This part joins a 2 kW servo motor to the customer's machine and carries the front bearing. Distances run rearward from the mounting face.
- Machine: 100 mm square flange, 9 mm holes on a 115 mm circle at the corners, 95 h7 pilot standing 5 mm forward.
- Housing: starts at 12 mm, bore 92 H7, M5 threads at (-28.5, 45) and every quarter turn from there. An 89 x 1.5 O-ring seals the bore.
- Bearing 52 x 15, from 4 to 19 mm. A plate clamps its outer ring from behind with three M4 screws on a 60 mm circle.
- Shaft seal 40 x 7, flush with the pilot's front.
- M5 heads must not touch the machine.
- The coil heads begin at 23.8 mm.
- Loads: 633 N across the bearing, 100 N forward along it from the spring behind the rear bearing (2 N while the shaft is pushed rearward with its full 98 N), 19.1 N m from housing to flange.
- Coolant spray outside. 20,000 a year.

Many seats at different depths and 20,000 a year point to a pressure die casting in A380, with 0.6 mm of stock on the faces that are then turned.

The hub starts inside the flange's depth and runs back into the housing. The 52.02 mm bearing seat ends at a shoulder 4 mm behind the face, and the seal's 40 mm seat ends at 2 mm, against a rim 1.2 mm thick. The hub stops at 18.8 mm, 0.2 short of the bearing, so that the plate presses on the ring and not on the hub.

The back is hollow, with six ribs from hub to spigot, and pockets core out the thick corners. The 91.96 mm spigot has a groove 89.6 mm across, which squeezes the O-ring by 0.3 mm. The M4 threads are blind from behind, so no water gets past them. M5 heads, 5 mm high, sink into notches 5.2 mm deep, leaving 6.8 mm of metal under them.

The model, in build123d:

```python
"""Front shield."""

from math import cos, hypot, radians, sin, tan
from build123d import *
from build123d.topology import topo_explore_connected_faces

FLANGE, FLANGE_T = 100, 12
HALF = FLANGE / 2
STOCK = 0.6  # on the machined faces of die castings
DRAFT_OUT, DRAFT_IN, CAST_R = 1.5, 3, 0.8
PITCH = {2: 0.4, 2.5: 0.45, 3: 0.5, 4: 0.7, 5: 0.8, 6: 1}
CLEAR = {2: 2.4, 2.5: 2.9, 3: 3.4, 4: 4.5, 5: 5.5}
BOLT_CIRCLE, BOLT_HOLE, CORNER_R = 115, 9, 8
PILOT_D, PILOT_H = 94.98, 5
DISH_R, STEP_R, RING_R, SEAL_BOSS_R = 43, 39, 30, 24  # the stepped centre
STEP_Z, DISH_Z, RING_Z = -4.4, -2.4, -3.6
FRONT_WEB_Z, FRONT_HUB_R, LUG_R, RIB_T = 1.4, 30, 4.5, 3
RETAINER_PCD, FACE_HOLE_D, FACE_HOLE_Z = 60, 4, 1  # the holes in the face are blind, so that no water gets by
RELIEF = 33.5
LOBE_R = 5
TIE_U, TIE_V = RELIEF - LOBE_R, HALF - LOBE_R
NOTCH_W, NOTCH_DEPTH = 9.2, 5.2
SPIGOT_D, SPIGOT_L, SPIGOT_IN_R = 91.96, 5, 42.6
POCKET_Y, POCKET_FLOOR = 47.2, 3
ORING_GROOVE_D = 89.6
ORING_GROOVE_W = 2
ORING_LAND = 1.2
FRONT_BEARING = (25, 52, 15)
REAR_BEARING = (20, 42, 12)
SEAL = (25, 40, 7)
FRONT_BEARING_Z = 4
FRONT_HUB_END = FRONT_BEARING_Z + FRONT_BEARING[2]
SEAL_STOP_D, SHOULDER_D = 37, 46
FRONT_SEAT_R, REAR_SEAT_R = ((outside + 0.02) / 2 for _, outside, _ in (FRONT_BEARING, REAR_BEARING))  # H7; this part has only the front seat
RETAINER_THREAD = 8
HUB_FACE = FRONT_HUB_END - 0.2  # the outer ring stands proud of the hub, so that the retainer nips it


def polar(r, angle):
    return r * cos(radians(angle)), r * sin(radians(angle))


def turned(point, angle):
    """A corner (x, y, radius) turned about the origin."""
    c, s = polar(1, angle)
    return (point[0] * c - point[1] * s, point[0] * s + point[1] * c, *point[2:])


def slope(angle):
    return tan(radians(angle))


BOLTS = [polar(BOLT_CIRCLE / 2, 45 + 90 * k) for k in range(4)]
TIES = [turned((-TIE_U, TIE_V), 90 * k) for k in range(4)]
RETAINER_SCREWS = [polar(RETAINER_PCD / 2, 90 + 120 * k) for k in range(3)]


def outline(corners, plane=Plane.XY):
    """A sketch through corners (x, y) or (x, y, radius)."""
    with BuildSketch(plane) as sketch:
        Polygon(*[c[:2] for c in corners], align=None)
        for radius in sorted({c[2] for c in corners if len(c) == 3}):
            vertices = sketch.vertices()
            fillet([min(vertices, key=lambda v: hypot(v.X - c[0], v.Y - c[1])) for c in corners if c[2:] == (radius,)], radius)
    return sketch.sketch


def drafted(sketch, height, angle):
    """The sketch extruded with its sides leaning in by the angle (out, if negative)."""
    base = Plane(sketch.faces()[0])
    with BuildPart() as part:
        extrude(sketch, amount=height)
        draft([f for f in part.faces() if abs(f.normal_at().dot(base.z_dir)) < 0.01], base, angle)
    return part.part


def inside_corners(part, radii, stations):
    """The sharp hollow edges between two radii and two stations."""
    found = []
    for edge in part.edges():
        p = edge @ 0.5
        if radii[0] < hypot(p.X, p.Y) < radii[1] and stations[0] < p.Z < stations[1]:
            normals = [Face(f).normal_at(p) for f in topo_explore_connected_faces(edge, part)]
            a, b = normals[0], normals[-1]
            if a.get_angle(b) > 25 and part.is_inside(p + (a - b).normalized() * 0.05):
                found.append(edge)
    return found


def half_section(corners):
    return outline(corners, Plane.XZ)


def circles(spots, d, plane=Plane.XY):
    with BuildSketch(plane) as sketch:
        with Locations(*spots):
            Circle(d / 2)
    return sketch.sketch


def blind_hole(size, depth):
    """A tapped hole down from z = 0: full diameter to depth, then the tap drill's hole and point."""
    core, drilled = (size - PITCH[size]) / 2, drill_depth(size, depth)
    with BuildPart() as hole:
        revolve(half_section([(0, 0), (size / 2, 0), (size / 2, -depth), (core, -depth), (core, -drilled), (0, -drilled - core * slope(20))]), Axis.Z)
    return hole.part


def drill_depth(size, depth):
    return depth + 2 * PITCH[size]


def facing(z, way):
    """A plane at station z whose normal points to the rear (1) or the front (-1); x stays x."""
    return Plane((0, 0, z), x_dir=(1, 0, 0), z_dir=(0, 0, way))


def spigot_profile(root, way):
    """From a shield's joint face over its spigot, with the O-ring groove and a lead-in, to the spigot's end."""
    r, groove, near = SPIGOT_D / 2, ORING_GROOVE_D / 2, ORING_LAND + ORING_GROOVE_W
    steps = [(r, 0), (r, ORING_LAND), (groove, ORING_LAND), (groove, near), (r, near), (r, SPIGOT_L - 0.8), (r - 0.4, SPIGOT_L)]
    return [(radius, root + way * z) for radius, z in steps]


POCKETS = [
    [(13.5, POCKET_Y, 0.9), (RELIEF - 3, 37.4, 1.2), (RELIEF - 3, POCKET_Y, 3)],
    [(-9, POCKET_Y, 0.9), (LOBE_R + 2 - TIE_U, POCKET_Y, 0.9), (LOBE_R + 2 - TIE_U, 42.6, 0.9)],
    [(-28, 39, 1), (-34.4, 39, 1), (-34.4, 33.4, 1)],
]


def pockets(shapes, sides, floor, mouth):
    """The cores of these pockets from one station to another; sides are quarter turns from the top."""
    with BuildPart() as cores:
        for corners in shapes:
            for k in sides:
                add(drafted(outline([turned(c, 90 * k) for c in corners], Plane.XY.offset(floor)), mouth - floor, -DRAFT_IN if mouth > floor else DRAFT_IN))
        fillet(cores.edges().filter_by_position(Axis.Z, floor - 0.01, floor + 0.01), 0.6)
    return cores.part


FRONT_PILOT = [(PILOT_D / 2 - 0.8, -PILOT_H), (PILOT_D / 2, -PILOT_H + 0.8), (PILOT_D / 2, 0)]
FRONT_SPIGOT = spigot_profile(FLANGE_T, 1)
FRONT_BORE = [
    (FRONT_SEAT_R + 0.5, HUB_FACE), (FRONT_SEAT_R, HUB_FACE - 0.8), (FRONT_SEAT_R, FRONT_BEARING_Z),
    (SHOULDER_D / 2, FRONT_BEARING_Z), (SHOULDER_D / 2, FRONT_BEARING_Z - 0.8), (SEAL_STOP_D / 2, FRONT_BEARING_Z - 0.8), (SEAL_STOP_D / 2, SEAL[2] - PILOT_H),
]
SEAL_BORE = [(SEAL[1] / 2 + 0.4, -PILOT_H), (SEAL[1] / 2, -PILOT_H + 1), (SEAL[1] / 2, SEAL[2] - PILOT_H), (SEAL_STOP_D / 2, SEAL[2] - PILOT_H)]
FRONT_PARTING = FLANGE_T + STOCK


def front_casting():
    nose, spigot_end, hub_end = -PILOT_H - STOCK, FLANGE_T + SPIGOT_L + STOCK, HUB_FACE + STOCK
    pilot, spigot, seat, seal = PILOT_D / 2 + 0.3, SPIGOT_D / 2 + 0.4, FRONT_BEARING[1] / 2 - 0.3, SEAL[1] / 2 - 0.3
    stop = SEAL_STOP_D / 2 - STOCK
    with BuildPart() as casting:
        with BuildSketch(facing(FRONT_PARTING, -1)):
            RectangleRounded(FLANGE, FLANGE, CORNER_R)
        extrude(amount=FLANGE_T + 2 * STOCK, taper=DRAFT_OUT)
        revolve(half_section([(0, nose), (pilot, nose), (pilot + 0.2, -STOCK), (spigot + 0.3, FRONT_PARTING), (spigot, spigot_end), (0, spigot_end)]), Axis.Z)
        # stepped centre
        revolve(half_section([
            (DISH_R + 0.2, nose), (DISH_R, STEP_Z, 0.4), (STEP_R, STEP_Z, 0.4), (STEP_R - 0.4, DISH_Z, 0.8), (RING_R, DISH_Z, 0.5), (RING_R - 0.5, RING_Z, 0.5),
            (SEAL_BOSS_R + 0.3, RING_Z, 0.5), (SEAL_BOSS_R - 0.2, nose)]), Axis.Z, mode=Mode.SUBTRACT)
        extrude(circles(RETAINER_SCREWS, FACE_HOLE_D, Plane.XY.offset(RING_Z)), amount=FACE_HOLE_Z - RING_Z, taper=DRAFT_IN + 1, mode=Mode.SUBTRACT)
        # hollow back, with the bearing hub, its lugs and ribs
        revolve(half_section([(0, spigot_end), (0, FRONT_WEB_Z), (SPIGOT_IN_R - 0.4, FRONT_WEB_Z, 1.5), (SPIGOT_IN_R + 0.4, spigot_end)]), Axis.Z, mode=Mode.SUBTRACT)
        with BuildSketch(Plane.XY.offset(FRONT_WEB_Z)):
            Circle(FRONT_HUB_R + 0.5)
        extrude(amount=hub_end - FRONT_WEB_Z, taper=DRAFT_IN)
        extrude(circles(RETAINER_SCREWS, 2 * LUG_R + 1, Plane.XY.offset(FRONT_WEB_Z)), amount=hub_end - FRONT_WEB_Z, taper=DRAFT_IN)
        with BuildSketch(Plane.XY.offset(FRONT_WEB_Z)):
            with PolarLocations((FRONT_HUB_R + SPIGOT_IN_R) / 2, 6):
                Rectangle(SPIGOT_IN_R - FRONT_HUB_R + 4, RIB_T + 0.6)
        extrude(amount=FLANGE_T - 2 - FRONT_WEB_Z, taper=DRAFT_IN)
        fillet(inside_corners(casting.part, (FRONT_HUB_R - 1, SPIGOT_IN_R + 0.6), (0, hub_end)), CAST_R)
        add(pockets(POCKETS, range(4), POCKET_FLOOR, FRONT_PARTING), mode=Mode.SUBTRACT)
        # cored seats of seal and bearing
        revolve(half_section([
            (0, nose), (seal, nose), (seal - 0.45, SEAL[2] - PILOT_H - STOCK), (stop, SEAL[2] - PILOT_H - STOCK), (stop + 0.1, FRONT_BEARING_Z - 0.8),
            (SHOULDER_D / 2 - STOCK, FRONT_BEARING_Z - 0.8), (SHOULDER_D / 2 - STOCK + 0.1, FRONT_BEARING_Z + STOCK), (seat - 0.6, FRONT_BEARING_Z + STOCK), (seat, hub_end), (0, hub_end)]),
            Axis.Z, mode=Mode.SUBTRACT)
        # notches for the heads of the tie screws, and cored bolt holes
        with BuildSketch(facing(NOTCH_DEPTH, -1)):
            for k, (x, y) in enumerate(TIES):
                add(SlotCenterPoint((0, LOBE_R), (0, 0), NOTCH_W, mode=Mode.PRIVATE).moved(Location((x, -y), 180 - 90 * k)))
        extrude(amount=NOTCH_DEPTH + STOCK, taper=-DRAFT_IN, mode=Mode.SUBTRACT)
        extrude(circles(BOLTS, BOLT_HOLE - 0.4, Plane.XY.offset(-STOCK)), amount=FLANGE_T + 2 * STOCK, taper=DRAFT_IN, mode=Mode.SUBTRACT)
    return casting.part


spigot_end = FLANGE_T + SPIGOT_L
with BuildPart() as shield:
    add(front_casting())
    revolve(half_section([(0, -PILOT_H), *FRONT_PILOT, (FLANGE, 0), (FLANGE, -2 * PILOT_H), (0, -2 * PILOT_H)]), Axis.Z, mode=Mode.SUBTRACT)
    revolve(half_section([(FLANGE, FLANGE_T), *FRONT_SPIGOT, (STEP_R, spigot_end), (STEP_R, HUB_FACE), (0, HUB_FACE), (0, 2 * FLANGE_T), (FLANGE, 2 * FLANGE_T)]), Axis.Z, mode=Mode.SUBTRACT)
    revolve(half_section([(0, HUB_FACE), *FRONT_BORE, *SEAL_BORE[2::-1], (0, -PILOT_H)]), Axis.Z, mode=Mode.SUBTRACT)
    extrude(circles(BOLTS, BOLT_HOLE), amount=FLANGE_T, mode=Mode.SUBTRACT)
    extrude(circles(TIES, CLEAR[5]), amount=FLANGE_T, mode=Mode.SUBTRACT)
    with Locations(Plane.XY.offset(HUB_FACE)), Locations(*RETAINER_SCREWS):
        add(blind_hole(4, RETAINER_THREAD), mode=Mode.SUBTRACT)

result = shield.part
```
